Sixty of these stops are needed a year, two for each machine. Each ends the swing of a turning head and hangs from the flat underside of a steel plate, to which it is welded. It holds a rubber buffer, 30 mm in diameter and 20 mm thick, whose M8 stud is 14 mm long and lies level, 43 mm below the plate. A 15 mm thick arm on the head meets the buffer at a radius of 250 mm, with its middle 48.5 mm below the plate. If the drive stalls against the stop, its 280 N m press with 1.1 kN. If control fails, the head arrives with about 43 J.

The lug is a short cantilever, loaded square to its face. I laser-cut it from 15 mm S235, 40 wide and 58 high, and tap one M8 hole. The hole lies 15 mm above the lower edge, so the 30 mm buffer is backed over its whole face, and the thread takes the full stud.

A stalled drive bends the lug at the weld by 1.12 x 48.5 = 54 N m. With a section modulus of 40 x 15²/6 = 1,500 mm³, that is 36 MPa.

The full-speed blow is another matter. Stopping 43 J in 10 mm of rubber takes 4.3 kN on average and about twice that at the end, while the lug starts to yield near 7.3 kN. It may bend then, so this case must be tested and the lug checked after any such hit.

CAD program (CadQuery, mm):

```python
"""Turn lug, lying flat: the edge y = 29 is welded to the plate's underside, and the buffer sits on the face z = 15."""

import cadquery as cq

LIFT_PLATE_Z = 1525
RING_H = 40
RING_STEP = 5
RING_SEAT = 2
RING_Z = LIFT_PLATE_Z + RING_SEAT - RING_H - RING_STEP
TURN_BUFFER = (30, 20, 8, 14)
TURN_LUG = (40, 58, 15)
TURN_LUG_STUD = (0, RING_Z - LIFT_PLATE_Z + TURN_LUG[1] / 2)


def plate(length, width, t, points=(), d=0):
    """Rectangular plate on z = 0 with one pattern of holes."""
    piece = cq.Workplane("XY").box(length, width, t, centered=(True, True, False))
    if points:
        piece = piece.faces(">Z").workplane(origin=(0, 0, 0)).pushPoints(points).hole(d)
    return piece


result = plate(*TURN_LUG, [TURN_LUG_STUD], TURN_BUFFER[2])
```
